The vessel that holds the bath in a heated tank: sulphuric acid, peroxide, nitric acid or water up to 180 °C, free of metal ions. It takes at least 9 litres, 200 mm deep, through a mouth of 220 mm or more. Foil heaters bonded outside send 2.5 W/cm² through its wall and also cover the bottom. It stands on a soft round board, and its top edge, 268.5 mm above its underside, is joined to a flat lip of the same material. It is lowered through a 278 mm bore with a ring and a switch, up to 12.5 mm proud, on its outside. Should the board give way, it hangs by that lip, on a seat of 288.5 mm mean diameter, with 230 N and at most 7 MPa in it. Sixty a year.

Fused quartz stands these acids, gives off no metal and barely expands. The bore less 12.5 mm a side leaves 253 mm, so I take 250 mm tube, worked on a glass lathe and annealed.

The wall is a trade between heat and strength. At 3 mm it drops 25,000 × 0.003 / 1.5 = 50 K; each further millimetre costs 17 K more. Hung by its lip, 230 N round the wall at a lever of 21 mm bends it with 6.2 N·mm per mm, or 6 × 6.2 / 9 = 4 MPa. The mouth comes to 244 mm.

The bottom turns up in a knuckle of 56 mm outside radius. A heater can follow that curve, no sharp corner gathers stress, and the lathe forms it with an even wall. A flat of 138 mm remains to stand on.

Filled 200 mm deep it holds about 8.9 litres, so the 9 litres come just above that, with room left over.

CAD program (build123d, mm):

```python
"""Liner."""

from build123d import *

JACKET_H = 277
FLOOR_T = 3
FLANGE_T = 11
CROWN = 2
LAND_Z = JACKET_H + FLANGE_T + CROWN
QUARTZ_D, QUARTZ_T, KNUCKLE = 250, 3, 56
SEAL_T = 3
PAD_T = 10
BOARD_T = 10
HEATER_T = 1.5  # with its bond line
QUARTZ_Z = FLOOR_T + PAD_T + BOARD_T + HEATER_T
LIP_Z = LAND_Z + SEAL_T
QUARTZ_H = LIP_Z - QUARTZ_Z

with BuildPart() as part:
    with BuildSketch(Plane.XZ):
        with Locations((0, QUARTZ_H)):
            RectangleRounded(QUARTZ_D, 2 * QUARTZ_H, KNUCKLE)
        offset(amount=-QUARTZ_T, mode=Mode.SUBTRACT)
        Rectangle(QUARTZ_D, QUARTZ_H, align=Align.MIN, mode=Mode.INTERSECT)
    revolve(axis=Axis.Z)

result = part.part
```
